Six rods carry this plate, and the plate carries a rotary drive with the tool. Datum: the robot's axis, z 0 in the plane of the six ball centres. The balls lie 60 mm out at 90°, 210° and 330°, 47.5 mm to either side of each heading. Their studs seat 24.5 mm inside the ball centres, with M8 threads and 10 mm pilots. The drive drops in from above: a 47 mm pilot, and a 72 mm flange that rests at z -11, with eight M3 holes on 67 mm, the first at 15°. The turning tool flange begins at z -31.6. To set the rotation's zero, a bar needs a 5 mm reamed hole 47 mm out on a heading. Each rod brings up to 635 N; the payload pulls with 147 N. Every gram here is accelerated at up to 5 g. 200 a year, in a dry hall.

The balls have to lie above the drive's flange, so the plate sits low and only three lobes rise to them. I mill it in one piece from 6061: the plate from both sides, then the lobes, indexed to six positions 60° apart, since each stud seat faces its own way, so that the six agree.

The plate is 78 mm in diameter and 16 thick, from z -11 to -27. That leaves 4.6 mm to the tool flange's level, enough for M3 heads underneath. The 47 mm bore centres the drive over the full thickness.

Each lobe is 46 mm wide, so its two faces are the studs' seats. A 9 mm radius round the M8 holes keeps the end small. The two holes of a lobe meet in the middle, so it is drilled straight through.

Inside, the lobes are cut back to an 80 mm circle, 4 mm clear of the drive's flange. Each has the 5 mm reamed hole, so any of the three can set the zero. But the same bar gives zeros 120° apart in them, so choose one, mark it and keep to it.

The part in build123d (millimetres):

```python
"""Platform."""

import functools
import math
from build123d import *

HEADINGS = (210, 330, 90)  # of arms 1, 2 and 3
PLATFORM_R = 60
CLEARANCE = {3: 3.4, 4: 4.5, 5: 5.5, 6: 6.6, 8: 9}
LEAD_IN = 0.5
TIP_W = 46
STUD_PILOT_D = 10
STUD_SEAT_L = 5
STUD_THREAD = 8
PLATE_D, PLATE_TOP, PLATE_LOW, LOBE_R, LOBE_BLEND = 78, -11, -27, 9, 9
LOBE_KNEE_R, LOBE_INNER_D = 39, 80
LOBE_HOLE_R, LOBE_HOLE_D = 47, 5
WRIST_HEADING = 150  # of the servo's plugs
WRIST_D = 47
WRIST_CIRCLE = 67
WRIST_SCREW_ANGLES = range(0, 360, 45)
DOWN = (Align.CENTER, Align.CENTER, Align.MAX)


def polar(r, angle):
    return r * math.cos(math.radians(angle)), r * math.sin(math.radians(angle))


def circle_of(d, angles):
    return [polar(d / 2, a) for a in angles]


def swung(point, angle):
    """A point of the plan, turned about the robot's axis."""
    c, s = polar(1, angle)
    return (point[0] * c - point[1] * s, point[0] * s + point[1] * c, *point[2:])


def across(t):
    """The plane of x and z at y = t; its normal points to -y."""
    return Plane.XZ.offset(-t)


def facing(at, way):
    return Plane(origin=at, z_dir=way).location


def section(*points):
    """The half section (radius, z) of a round piece."""
    with BuildSketch(Plane.XZ) as sketch:
        Polygon(*points, align=None)
    return sketch.sketch


@functools.cache
def seat(d, depth):
    """A flat-bottomed bore with a lead-in."""
    with BuildPart() as hole:
        revolve(section((0, 0), (0, -depth), (d / 2, -depth), (d / 2, -LEAD_IN), (d / 2 + LEAD_IN, 0)), Axis.Z)
    return hole.part


@functools.cache
def stud_hole():
    with BuildPart() as hole:
        add(seat(STUD_PILOT_D, STUD_SEAT_L))
        Cylinder(STUD_THREAD / 2, TIP_W / 2, align=DOWN)
    return hole.part


SECTORS = [Rot(0, 0, a) for a in HEADINGS]


def platform_plan():
    with BuildSketch() as plan:
        Circle(PLATE_D / 2)
        with Locations(*SECTORS):
            Rectangle(PLATFORM_R + LOBE_R + 1, TIP_W, align=(Align.MIN, Align.CENTER))
        fillet([v for v in plan.vertices() if abs(math.hypot(v.X, v.Y) - PLATE_D / 2) < 0.1 and min(abs(abs(swung((v.X, v.Y), -a)[1]) - TIP_W / 2) for a in HEADINGS) < 0.1], LOBE_BLEND)
    return plan.sketch


def lobe_edge():
    """A lobe from the side: up from the plate's underside, round the studs' boss and back down."""
    under, over = (Vector(PLATFORM_R, 0) + Vector(polar(LOBE_R, a)) for a in (-53, 115))
    with BuildLine() as edge:
        Line((LOBE_KNEE_R, PLATE_LOW), under)
        ThreePointArc(under, (PLATFORM_R + LOBE_R, 0), over)
        Line(over, (LOBE_KNEE_R - 9, -4))
    return edge.line


with BuildSketch() as waste:
    with BuildLine():
        add(lobe_edge())
        Polyline((LOBE_KNEE_R - 9, -4), (LOBE_KNEE_R - 9, 20), (80, 20), (80, -40), (LOBE_KNEE_R, -40), (LOBE_KNEE_R, PLATE_LOW))
    make_face()
with BuildPart() as platform:
    extrude(Plane.XY.offset(PLATE_LOW) * platform_plan(), LOBE_R + 1 - PLATE_LOW)
    for sector in SECTORS:
        extrude(sector * across(0).location * waste.sketch, TIP_W / 2 + 1, both=True, mode=Mode.SUBTRACT)
    with BuildSketch(Plane.XY.offset(PLATE_TOP)):  # only the lobes rise above the plate
        Circle(PLATFORM_R)
        with Locations(*SECTORS):
            Rectangle(2 * PLATFORM_R, TIP_W, align=(Align.MIN, Align.CENTER), mode=Mode.SUBTRACT)
        Circle(LOBE_INNER_D / 2)
    extrude(amount=30, mode=Mode.SUBTRACT)
    with Locations((0, 0, PLATE_TOP)):
        add(seat(WRIST_D, PLATE_TOP - PLATE_LOW), mode=Mode.SUBTRACT)
        with Locations(*circle_of(WRIST_CIRCLE, [WRIST_HEADING + a for a in WRIST_SCREW_ANGLES])):
            Hole(CLEARANCE[3] / 2)
    with Locations(*circle_of(2 * LOBE_HOLE_R, HEADINGS)):  # H7: a setting bar between one of them and the tool's dowel hole zeroes axis 4
        Hole(LOBE_HOLE_D / 2)
    with Locations(*[sector * facing((PLATFORM_R, s * TIP_W / 2, 0), (0, s, 0)) for sector in SECTORS for s in (-1, 1)]):
        add(stud_hole(), mode=Mode.SUBTRACT)

result = platform.part
```
